The back frame of a wheeled cart stands end to end on the two rear posts, and this part joins post and upright on the outer side of each. Both are 30 mm square aluminium profiles with a slot for M6 nuts down the middle of the face, and nothing may stand out more than 10 mm from that face. A 60 N push, forward or back, on the frame's top 853 mm above the joint gives each side 26 N m in the plane of the face; the cart is used indoors, and 120 of these are needed a year.

The load lies in the plane of the face, where a flat strip is stiffest. The plate is laser-cut from 5 mm S235, 200 mm long and as wide as the profile. Its section modulus is 5 × 30²/6 = 750 mm³, so 26 N m gives about 35 MPa.

Four 6.6 mm holes put two M6 screws in each profile, 45 mm apart. Each pair takes the moment as 26/0.045 = 580 N per screw, held by friction in the slot; that grip is to be tested. With a 3.3 mm button head the joint stands out 8.3 mm. The hole pattern is symmetrical, so the plate can't go on the wrong way up. It is powder-coated.

The part in CadQuery (millimetres):

```python
"""Splice plate."""

import cadquery as cq

BAR = 30  # 30-series profile with 8 mm slots
SPLICE, SPLICE_LENGTH, SPLICE_HOLES = 5, 200, (-80, -35, 35, 80)
CLEAR = {3: 3.4, 4: 4.5, 5: 5.5, 6: 6.6, 8: 9}


def make_splice_plate():
    return (
        cq.Workplane("XY")
        .box(SPLICE_LENGTH, BAR, SPLICE, centered=(True, True, False))
        .edges("|Z")
        .fillet(3)
        .faces(">Z")
        .workplane(origin=(0, 0, SPLICE))
        .pushPoints([(x, 0) for x in SPLICE_HOLES])
        .hole(CLEAR[6])
    )


result = make_splice_plate()
```
